Needed: 1,000 drive wheels a year for a light indoor robot that must run at 0.2 m/s with its axles turning at 100 rpm. Each goes by hand onto a plastic gearbox shaft 5.4 mm in diameter and 3.7 mm over two flats; measured from the gearbox face, the flats start at 3 mm and the shaft ends at 9 mm, and nothing may reach beyond 13 mm. The wheel carries 1.1 N on the move and up to 3 N when the robot is pressed on, passes up to 0.044 N m when the motor stalls, and has to come off again for service without tools.

The speed asks for a diameter of at least 38.2 mm, and 40 mm gives 0.21 m/s. A thousand a year justify a simple mould, and tough PP suits a press fit that is pulled off again.

The wheel is 10 mm wide. A recess in the face and rooms in the back keep rim, cup and floor near 1.5 mm thick. Six spokes, 1.1 mm at their free edge, tie rim to hub. The tread has 100 fine ribs, 0.2 mm deep, tapered 1.5° so that it draws straight out of the cavity.

The hub is 5 mm long and stops on the shaft's shoulder. Its bore is only 0.04 mm under the shaft. Six small ribs stand 0.1 mm into the shaft's space and crush on fitting, which absorbs moulding tolerance. At stall each flat takes about 17 N, a few MPa on the PP.

The part in build123d (millimetres):

```python
"""Wheel. z = 0 is its inner face, 3 mm out from the gearbox face; z runs outward."""

from math import cos, pi, radians, sin, tan
from build123d import *

CUT = Mode.SUBTRACT
SIDES = (-1, 1)  # either side of the bore's axis
WHEEL_D, WHEEL_W, WHEEL_WALL, WHEEL_EDGE_R = 40, 10, 1.5, 2
RECESS_D, RECESS_DEPTH, RECESS_EDGE_R, HUB_D, HUB_L = 21.5, 7, 1.5, 8.6, 5
TREAD_RIBS, TREAD_DEPTH, TREAD_DRAFT = 100, 0.2, 1.5
SPOKES, SPOKE_T, SPOKE_ROOT_R = 6, 1.1, 0.4  # ribs in the wheel's back
HUB_GRIP, GRIP_L, LEAD_IN = 0.04, 4.4, 0.3  # the bore is this much under the shaft, over this length
CRUSH_R, CRUSH_GRIP, CRUSH_PITCH = 0.4, 0.2, 2.4  # ribs in the bore, and how much they close it under the shaft
DRAFT = 1
SHAFT_D = 5.4
SHAFT_FLAT = 3.7


def rod(d, z0, z1, at=((0, 0),), mode=Mode.ADD):
    """Upright cylinders from z0 to z1."""
    with Locations(*[(x, y, (z0 + z1) / 2) for x, y in at]):
        Cylinder(d / 2, abs(z1 - z0), mode=mode)


def flatted(d, flat, plane):
    """A circle with two flats."""
    with BuildSketch(plane) as section:
        Circle(d / 2)
        Rectangle(2 * d, flat, mode=Mode.INTERSECT)
    return section.sketch


def row(count, pitch):
    return [(k - (count - 1) / 2) * pitch for k in range(count)]


def polar(r, angle):
    return (r * cos(angle), r * sin(angle))


def lean(height):
    """What a wall's draft takes over this height."""
    return height * tan(radians(DRAFT))


def tread(r, z):
    """The rim's outline at height z: fine round ribs whose crests lie on radius r."""
    step, edges = pi / TREAD_RIBS, []
    for k in range(2 * TREAD_RIBS):
        middle = r - TREAD_DEPTH * (k % 2)
        edges.append(Edge.make_three_point_arc(polar(r - TREAD_DEPTH / 2, (k - 0.5) * step), polar(middle, k * step), polar(r - TREAD_DEPTH / 2, (k + 0.5) * step)))
    with BuildSketch(Plane.XY.offset(z)) as outline:
        make_face(edges)
    return outline.sketch


def wheel_outside():
    """The wheel's outer form, filled: ribbed tread, face, recess and hub. The inner face lies on z = 0."""
    r, floor = WHEEL_D / 2, WHEEL_W - RECESS_DEPTH
    with BuildPart() as form:
        loft([tread(r, 0), tread(r - (WHEEL_W + 1) * tan(radians(TREAD_DRAFT)), WHEEL_W + 1)], ruled=True)
        with BuildSketch(Plane.XZ) as section:
            Polygon((0, -1), (r + 0.1, -1), (r + 0.1, WHEEL_W), (RECESS_D / 2, WHEEL_W), (RECESS_D / 2 - 2 * lean(RECESS_DEPTH), floor),
                    (HUB_D / 2 + lean(HUB_L), floor), (HUB_D / 2, HUB_L), (0, HUB_L), align=None)
            face = section.vertices().group_by(Axis.Y)[-1].sort_by(Axis.X)
            fillet(face[-1], WHEEL_EDGE_R)
            fillet(face[0], RECESS_EDGE_R)
            fillet([v for v in section.vertices() if 0 < v.X < RECESS_D / 2 and 0 < v.Y <= HUB_L], 0.5)
        revolve(axis=Axis.Z, mode=Mode.INTERSECT)
    return form.part


def wheel_hollow():
    """The rooms in the wheel's back and its bore."""
    rim, cup, depth = WHEEL_D / 2 - TREAD_DEPTH - WHEEL_WALL, RECESS_D / 2 + WHEEL_WALL, WHEEL_W - WHEEL_WALL
    under_floor = WHEEL_W - RECESS_DEPTH - WHEEL_WALL
    with BuildPart() as rooms:
        with BuildSketch(Plane.XZ) as section:
            Polygon((HUB_D / 2, 0), (rim, 0), (rim - lean(depth), depth), (cup, depth), (cup - 2 * lean(RECESS_DEPTH), under_floor),
                    (HUB_D / 2 + lean(HUB_L), under_floor), align=None)
            fillet([v for v in section.vertices() if v.Y > 0], 0.6)
        revolve(axis=Axis.Z)
        with BuildSketch(Plane.YZ.offset(HUB_D / 4)):
            Trapezoid(SPOKE_T, WHEEL_W, 90 + DRAFT / 2, align=(Align.CENTER, Align.MIN))
        spoke = extrude(amount=WHEEL_D / 2, mode=Mode.PRIVATE)
        with PolarLocations(0, SPOKES):
            add(spoke, mode=CUT)
        fillet([edge for face in rooms.faces().filter_by(GeomType.PLANE) if abs(face.normal_at().Z) < 0.1 for edge in face.edges() if edge.center().Z > 0], SPOKE_ROOT_R)
        d, flat = SHAFT_D - HUB_GRIP, SHAFT_FLAT - HUB_GRIP
        land = flatted(d, flat, Plane.XY.offset(HUB_L - GRIP_L))
        loft([flatted(d + 2 * LEAD_IN, flat + 2 * LEAD_IN, Plane.XY), land])
        extrude(land, amount=GRIP_L)
        nose = HUB_L - GRIP_L
        on_round, on_flat = (SHAFT_D - CRUSH_GRIP) / 2 + CRUSH_R, (SHAFT_FLAT - CRUSH_GRIP) / 2 + CRUSH_R
        with Locations(*[(x, side * on_flat) for x in row(2, CRUSH_PITCH) for side in SIDES], *[(side * on_round, 0) for side in SIDES]):
            rod(2 * CRUSH_R, nose + 1, HUB_L, mode=CUT)
            with Locations((0, 0, nose + 0.5)):
                Cone(CRUSH_R / 2, CRUSH_R, 1, mode=CUT)
    return rooms.part


with BuildPart() as wheel:
    add(wheel_outside())
    add(wheel_hollow(), mode=CUT)

result = wheel.part
```
